3,000 a year of the wheel that turns a spectrophotometer's grating, please. It swings only 47°.

Heights are from the underside of the spindle's lower bearing. Its inner ring is 10.6 mm across, and its 20.5 mm housing ends flush. The 8 mm spindle reaches down to -16 mm, with a flat from -6 mm to its end.

A stainless worm crosses at -5 mm, 42 mm from the spindle's axis. It has one right-hand start, module 0.8, pitch diameter 12 mm and a 20° pressure angle. One worm turn must give 4°. A spring takes up backlash.

Angles run anticlockwise from the flat, seen from above. At 250°, on a 25 mm radius, a 5 mm steel pin stands up from the wheel. It takes the spring's pull, and at the ends of travel up to 100 N, 15 mm above the worm's axis. At 180°, on a 28 mm radius, a 6 x 3 mm magnet faces up to a sensor, whose screw heads reach down to -0.3 mm.

At 4° a turn the wheel needs 360 / 4 = 90 teeth, so its pitch diameter is 72 mm. Only about 14 teeth ever mesh, but a full circle is simpler to turn and hob than a sector. Brass cuts cleanly and runs well on stainless steel. Bore and rim are turned in one chucking and the teeth are hobbed on the bore, so they run true to the spindle.

The teeth slant by the worm's 3.8° and have no throat, so the worm's height isn't critical. They are cut 0.08 mm thin for backlash.

The pin sets the 6 mm thickness. Its hole goes right through, and 100 N at 15 mm presses on the hole's ends with about 6 x 1500 / (5 x 6²) = 50 MPa. Half the thickness would see about four times that.

A 10.5 mm boss, 2 mm high, bears on the inner ring and keeps the wheel 1.7 mm below the sensor's screws. The 16 mm hub underneath gives the M3 set screw 4 mm of thread. The magnet's pocket is 3 mm deep, so it sits flush.

The part in CadQuery (millimetres):

```python
"""Worm wheel. Z = 0 is the worm's axis, at -5 mm in the brief, and the spindle's flat faces -Y."""

from math import atan, cos, degrees, pi, radians, sin, tan
import cadquery as cq


def polar(r, angle, about=(0, 0)):
    return about[0] + r * cos(radians(angle)), about[1] + r * sin(radians(angle))


MODULE, TEETH, WORM_D, BACKLASH = 0.8, 90, 12, 0.08
LEAD, HELIX = pi * MODULE, degrees(atan(MODULE / WORM_D))
WHEEL_T, WHEEL_HUB_D, WHEEL_HUB_L, WHEEL_STEP, WHEEL_PIN_R, WHEEL_PIN_ANGLE, WHEEL_MAGNET = 6, 16, 8, 2, 25, 160, (0, 28)
WHEEL_SET = -WHEEL_T / 2 - WHEEL_HUB_L + 3
SPINDLE_D = 8
SHOULDER_D = 10
PIN_D = 5


def rod(d, z0, z1, point=(0, 0)):
    return cq.Workplane("XY", origin=(*point, z0)).circle(d / 2).extrude(z1 - z0)


def cross_hole(z):
    """M3 thread for a set screw."""
    return cq.Workplane("XZ", origin=(0, 0, z)).circle(1.5).extrude(12)


r, flank = MODULE * TEETH / 2, tan(radians(20))
tooth = [(h, side * (LEAD / 4 - BACKLASH / 2 - h * flank)) for h, side in ((-1.25 * MODULE, -1), (MODULE, -1), (MODULE, 1), (-1.25 * MODULE, 1))]
teeth = [polar(r + h, 360 * k / TEETH + degrees(w / (r + h))) for k in range(TEETH) for h, w in tooth]
twist = degrees(WHEEL_T / 2 * tan(radians(HELIX)) / r)

wheel = (
    cq.Workplane("XY", origin=(0, 0, -WHEEL_T / 2))
    .transformed(rotate=(0, 0, -twist))
    .polyline(teeth)
    .close()
    .transformed(offset=(0, 0, WHEEL_T), rotate=(0, 0, 2 * twist))
    .polyline(teeth)
    .close()
    .loft(ruled=True)
)

result = (
    wheel
    .union(rod(SHOULDER_D + 0.5, 0, WHEEL_T / 2 + WHEEL_STEP))
    .union(rod(WHEEL_HUB_D, -WHEEL_T / 2 - WHEEL_HUB_L, 0))
    .cut(rod(SPINDLE_D, -WHEEL_T / 2 - WHEEL_HUB_L - 1, WHEEL_T / 2 + WHEEL_STEP + 1))
    .cut(rod(PIN_D, -WHEEL_T, WHEEL_T, polar(WHEEL_PIN_R, WHEEL_PIN_ANGLE)))  # the pin is pressed flush with the underside
    .cut(rod(6.1, 0, WHEEL_T, WHEEL_MAGNET))
    .cut(cross_hole(WHEEL_SET))
)
```
